The stiff inner body of a crimping tool's grip pushes onto a steel handle shank and stays there. Measured from the shank's end, the shank is a channel 15 mm thick with a straight back, whose corners have 6.25 mm radii. It is 6.75 mm deep at the end and deepens at 4.2° toward the head. The free edges of its two 2.5 mm walls carry barbs 0.7 mm high and 4 mm long, with their catching faces 61, 73 and 85 mm from the end. A soft layer, 1.5 mm thick and 3.2 mm at the palm, is moulded on afterwards where the hand holds. Gloved hands up to 100 mm wide push with 350 N, at worst on the very tip, and must not slip toward the head. Quantity: 40,000 a year.

Polypropylene, injection moulded, is tough enough for site knocks and gives a socket and outside in one shot. A long side core forms the socket, whose flat sides have 0.5° of draft. Draft alone would leave the shank loose near the mouth, so a rib on each flat side bears on the steel with 0.04 mm of squeeze.

Each barb gets its own window, six in all, 4.8 mm long for a 4 mm barb. The soft layer later fills the windows and the barbs sink into it.

Under the soft layer, the walls on the shank's flat sides are about 2.5 to 3.3 mm thick. The wall at its back reaches 4.3 mm, and the one toward the fingers thins from 3 mm to 1.7 mm at the shank's end. The socket is cored out behind the guard and beyond the steel to save thickness, but the guard's crest still has 6.5 mm and may show a sink mark. The body runs 12.5 mm past the shank's end. At the head end a bare collar, 25 mm thick, has a guard on its outer side, which stops the hand. Its mouth is slanted at 15°. The coring behind the guard runs out through the mouth, as the side core has to leave that way. With the collar's outer side at x = 44 there, the rim would be only 1 mm thick at the shank's back and 0.2 mm at the rounded corners, too thin to fill or to last. So the collar's first two rows go 2 mm further out, to x = 46 and 47.5, which leaves 3 mm at the back and about 1.5 mm at these corners.

The model, in FreeCAD:

```python
"""Grip core.

The shank's end is at y = -287, and the head lies toward +y. The shank's back is at x = 40.5, on the palm's side, and z = 0 is its middle plane.
"""

import FreeCAD as App
import Part
from FreeCAD import Vector
from math import cos, radians, sin, sqrt, tan

JAW_T = 14
SHEET, BEND_R, INSIDE = 2.5, 3.75, 10  # of the shank's channel: sheet thickness, inner bend radius and room between the walls
WALL_Z = INSIDE / 2 + SHEET
SPINE_X = 40.5
SHANK_END, SHANK_X, SHANK_TAPER = -287, 33.75, 4.2  # the steel runs on under the whole hand
BARBS = (-202, -214, -226)
BARB_L = 4
MOUTH_SLANT = 15
COLLAR = [(-140.5, 20.5, 46, 11, MOUTH_SLANT), (-144, 19.5, 47.5, 12.5, MOUTH_SLANT), (-158.5, 20, 49.5, 12.5, MOUTH_SLANT),
          (-165.5, 20.5, 45, 12.5, MOUTH_SLANT), (-192, 22, 48, 12.5, 0)]
PALM = [(-168, 20, 45.5, 12.5), (-189, 22, 47.5, 12.5), (-215, 24, 48, 12.5), (-241.5, 26, 48, 12.5), (-268, 28.5, 48, 12.5), (-291, 31, 48, 12)]
GRIP_END, GRIP_DRAFT, DOME = -301, 2, (0, 18, 36, 54, 72)
SEAM = [(52.5, -167.5), (37.5, -178), (31, -190), (16, -190)]
SEAM_DRAFT = 1
SKIN, SKIN_PALM = 1.5, 3.2
SOCKET_DRAFT, SOCKET_LEAN, RIB_X, RIB_W, RIB_BITE = 0.5, 1, 33.2, 2, 0.04
WINDOW_Z, WINDOW_PLAY = INSIDE / 2 - 0.5, 0.4  # of the core's windows for the barbs
GUARD_ROOM, GUARD_END = 2.5, -162
HOLLOW = [(SHANK_END, SHANK_X + 1, SPINE_X, 7, 5.5), (-295, SHANK_X + 2, SPINE_X, 6.5, 4.5)]  # y, inner x, outer x, half height, radius


def shank_edge(y):
    return SHANK_X - (y - SHANK_END) * tan(radians(SHANK_TAPER))


def loft(wires, ruled=False):
    return Part.makeLoft(wires, True, ruled, False, 8)


def bezier(poles):
    curve = Part.BezierCurve()
    curve.setPoles(poles)
    return curve.toShape()


def polygon(points):
    return Part.makePolygon([*points, points[0]])


def half_section(y, inner, outer, high, slant=0):
    """Upper half of the grip's section: square-shouldered toward the fingers, round toward the palm."""
    w, lean = outer - inner, high * tan(radians(GRIP_DRAFT))
    at = lambda x, z: Vector(x, y + (x - SPINE_X) * tan(radians(slant)) - (z * lean / high if slant else 0), z)
    fingers = [at(inner, 0), at(inner + lean, 0.9 * high), at(inner + lean + 0.03 * w, high), at(inner + 0.35 * w, high)]
    palm = [at(outer - 0.5 * w, high), at(outer - 0.2 * w, high), at(outer - lean, 0.6 * high), at(outer, 0)]
    return Part.Wire([
        bezier(fingers),
        Part.LineSegment(fingers[-1], palm[0]).toShape(),
        bezier(palm),
        Part.LineSegment(palm[-1], fingers[0]).toShape(),
    ])


def half_hull(under=0, under_palm=0):
    """Upper half of the grip below the collar, with its round end, so far under the outer face."""
    rows = [(y, a + under, b - under_palm, h - under) for y, a, b, h in PALM]
    y, a, b, h = rows[-1]
    middle, half, reach = (a + b) / 2, (b - a) / 2, (GRIP_END + under - y) / sin(radians(DOME[-1]))
    dome = [(y + reach * sin(t), middle - half * cos(t), middle + half * cos(t), h * cos(t)) for t in map(radians, DOME)]
    return loft([half_section(*row) for row in rows]).fuse(loft([half_section(*row) for row in dome]))


def beyond_seam(end_y):
    """The plan of all that lies between the seam and end_y."""
    plan = [*SEAM, (SEAM[-1][0], end_y), (SEAM[0][0], end_y)]
    return polygon([Vector(x, y, 0) for x, y in plan])


def skin_side():
    """All beyond the seam, with draft for the collar's end."""
    plan, depth = beyond_seam(GRIP_END - 1), JAW_T + 1
    narrowed = plan.makeOffset2D(-depth * tan(radians(SEAM_DRAFT)), join=2).Wires[0]
    return loft([plan.translated(Vector(0, 0, JAW_T)), narrowed.translated(Vector(0, 0, JAW_T - depth))], ruled=True)


def half_collar():
    return loft([half_section(*row) for row in COLLAR], ruled=True).cut(skin_side())


def rectangle(x, y, z, length_x, length_y):
    """Rectangle centred on x, y."""
    a, b = length_x / 2, length_y / 2
    return polygon([Vector(x - a, y - b, z), Vector(x + a, y - b, z), Vector(x + a, y + b, z), Vector(x - a, y + b, z)])


def half_stem():
    """Upper half of the core under the skin, with a window for each barb. The skin fills the windows, and the barbs sink into it."""
    stem = half_hull(SKIN, SKIN_PALM)
    length = BARB_L + 2 * WINDOW_PLAY
    spread = 2 * INSIDE * tan(radians(SEAM_DRAFT))
    for y in BARBS:
        x = shank_edge(y - BARB_L) + WINDOW_PLAY
        middle = x - INSIDE / 2, y + WINDOW_PLAY - length / 2
        window = loft([
            rectangle(*middle, WINDOW_Z, INSIDE, length),
            rectangle(*middle, WINDOW_Z + INSIDE, INSIDE + spread, length + spread),
        ], ruled=True)
        stem = stem.cut(window)
    return stem


def both_halves(half):
    return half.fuse(half.mirror(Vector(0, 0, 0), Vector(0, 0, 1)))


def socket_section(y, inner, outer, high, r):
    at = lambda x, z: Vector(x, y, z)
    bow = r * (1 - sqrt(0.5))  # from the square corner to the arc's middle, along x and z
    return Part.Wire([
        Part.LineSegment(at(inner, -high), at(outer - r, -high)).toShape(),
        Part.Arc(at(outer - r, -high), at(outer - bow, bow - high), at(outer, r - high)).toShape(),
        Part.LineSegment(at(outer, r - high), at(outer, high - r)).toShape(),
        Part.Arc(at(outer, high - r), at(outer - bow, high - bow), at(outer - r, high)).toShape(),
        Part.LineSegment(at(outer - r, high), at(inner, high)).toShape(),
        Part.LineSegment(at(inner, high), at(inner, -high)).toShape(),
    ])


def socket(mouth_y):
    """The room for the shank, with a rib on each flat side that steadies it. It is cored out behind the guard and beyond the shank."""
    def shank(y, wider=0):
        return y, shank_edge(y), SPINE_X + wider, WALL_Z + (y - SHANK_END) * tan(radians(SOCKET_DRAFT)), BEND_R + SHEET

    guard = loft([socket_section(*shank(mouth_y, GUARD_ROOM)), socket_section(*shank(GUARD_END, GUARD_ROOM))], ruled=True)
    steel = loft([socket_section(*shank(GUARD_END)), socket_section(*shank(SHANK_END))], ruled=True)
    hollow = loft([socket_section(*row) for row in HOLLOW], ruled=True)
    room = guard.fuse(steel).fuse(hollow)

    rib = Part.makeBox(RIB_W, -SHANK_END, 2 * RIB_W, Vector(-RIB_W / 2, 0, -RIB_W))
    rib.rotate(Vector(0, 0, 0), Vector(0, 0, 1), SOCKET_LEAN)
    for side in (1, -1):
        room = room.cut(rib.translated(Vector(RIB_X, SHANK_END - 1, side * (WALL_Z - RIB_BITE + RIB_W))))
    return room


core, room = both_halves(half_collar()).fuse(both_halves(half_stem())), socket(COLLAR[0][0] + 5)

result = core.cut(room).removeSplitter()
Part.show(result)
```
